Please design the poppet of the holding valve in a hydraulic station for pipe welding. It lets oil into the closing line, then keeps up to 90 bar there for an hour with the pump off.

All heights count from the seat's edge, a sharp hardened rim round a 6 mm hole:

- Above the edge, the poppet slides in a 15.2 mm bore.
- A spring of 13 mm outside and 11 mm inside diameter presses on it with 3.4 N. Its end must stand at 16 mm when the valve is shut.
- To release the line, a 4 mm pin comes up through the seat. It travels from 2 mm below the edge to 1 mm above, and must lift the poppet by 2 mm.

Up to 3.4 L/min of grade 46 mineral oil passes from the seat to the spring's side, and back when the pin lifts. Keep it under 5 m/s. Quantity: 1,200 a year.

A 90° cone closes on the seat's edge, where 90 bar presses it down with 254 N (9 N/mm² × 28.3 mm²). It ends in a 4 mm flat, 1 mm below the edge. The pin therefore moves 1 mm freely, so it can't hold the valve open at rest, and lifts over its last 2 mm.

The guide is 15.1 mm across and 7 mm long. Its 0.1 mm of play leaves only 2.4 mm² for oil, which would mean 24 m/s. So the flow goes through the poppet: a 4 mm cross hole in the 10 mm neck (two mouths, 25 mm², 2.3 m/s) leads into a 6 mm hollow that opens at the back.

The guide's rear shoulder carries the spring at 16 mm, and a 9.8 mm spigot centres it.

The part is turned from 100Cr6 and hardened through, because cone and guide both wear. Both are ground in one holding, so that the cone meets the seat squarely.

The model, in build123d:

```python
"""Check poppet. z = 0 is the seat's edge; oil passes through the cross hole and the hollow back."""

import math
from typing import NamedTuple
from build123d import *

X = Vector(1, 0, 0)
Z = Vector(0, 0, 1)
POINT = 0.3  # length of a 118 degree drill's point, in diameters
SEAT_L = 8
POPPET_FILLET = 0.8
CHECK_SEAT_Y = 15
CHECK_ORIFICE = 6
CHECK_BORE = 15.2
CHECK_SPRING_Y = 39


def at(point, way=Z, across=None):
    """A place whose z points along way."""
    return Location(Plane(Vector(point), x_dir=across, z_dir=way))


def section(*points, plane=Plane.XZ):
    """A closed outline; as (r, z) on XZ it is revolved about Z."""
    return plane * Face(Wire.make_polygon([Vector(p) for p in points]))


def rounded(face, radius, *corners):
    """A section with fillets at some of its (r, z) corners."""
    return face.fillet_2d(radius, [face.vertices().sort_by_distance((r, 0, z))[0] for r, z in corners])


def boss(point, way, d, length, mode=Mode.ADD):
    with Locations(at(point, way)):
        Cylinder(d / 2, length, align=(Align.CENTER, Align.CENTER, Align.MIN), mode=mode)


def bore(point, way, d, depth):
    boss(point, way, d, depth, Mode.SUBTRACT)


def drill(point, way, d, depth):
    """A blind hole that ends in the drill's point."""
    place = at(point, way)
    revolve(place * section((0, 0), (d / 2, 0), (d / 2, depth), (0, depth + POINT * d)), Axis(point, way), mode=Mode.SUBTRACT)


def lead_in(point, way, d):
    revolve(at(point, way) * section((0, 0), (d / 2 + 0.4, 0), (d / 2 - 0.4, 0.8), (0, 0.8)), Axis(point, way), mode=Mode.SUBTRACT)


class Holes(NamedTuple):
    """A line of a hole table. depth is that of the full diameter d; the core hole runs on by past."""
    name: str
    kind: str
    mouths: list
    way: Vector
    d: float
    depth: float
    core: float
    past: float = 0
    pitch: float = 0
    lead: bool = False


def drilled(name, mouths, way, d, depth):
    return Holes(name, "drilled", mouths, way, d, depth, d)


def through(name, mouths, way, d, wall):
    return drilled(name, mouths, way, d, wall + 0.5)


def holes(*table):
    for h in table:
        for mouth in h.mouths:
            if h.kind == "drilled" or h.past:
                drill(mouth, h.way, h.core, h.depth + h.past)
            if h.kind not in ("drilled", "chamfered"):
                bore(mouth, h.way, h.d, h.depth)
            if h.lead:
                lead_in(mouth, h.way, h.d)


def spigot(r, shoulder, end, edge=0.5):
    """(r, z) of a plain round from its shoulder to its chamfered end."""
    return [(r, shoulder), (r, end - math.copysign(edge, end - shoulder)), (r - edge, end), (0, end)]


CHECK_BACK = CHECK_SPRING_Y - CHECK_SEAT_Y - SEAT_L
CHECK_CONE, CHECK_GUIDE = [(CHECK_ORIFICE / 2 + z, z) for z in (-1, 2)], [(CHECK_BORE / 2 - 0.05, z) for z in (9, CHECK_BACK)]
CHECK_SPIGOT_R, CHECK_TAIL = 4.9, CHECK_BACK + 3
CHECK_ROOTS = [(CHECK_CONE[1][0], CHECK_GUIDE[0][1]), (CHECK_SPIGOT_R, CHECK_BACK)]
CHECK_POPPET = [(0, CHECK_CONE[0][1]), *CHECK_CONE, CHECK_ROOTS[0], *CHECK_GUIDE, *spigot(*CHECK_ROOTS[1], CHECK_TAIL)]
CHECK_HOLLOW, CHECK_CROSS_HOLE = drilled("hollow back", [Z * CHECK_TAIL], -Z, 6, CHECK_BACK - 0.5), through("cross hole", [(-5, 0, 6)], X, 4, 10)

with BuildPart() as part:
    revolve(rounded(section(*CHECK_POPPET), POPPET_FILLET, *CHECK_ROOTS), Axis.Z)
    holes(CHECK_HOLLOW, CHECK_CROSS_HOLE)

result = part.part
```
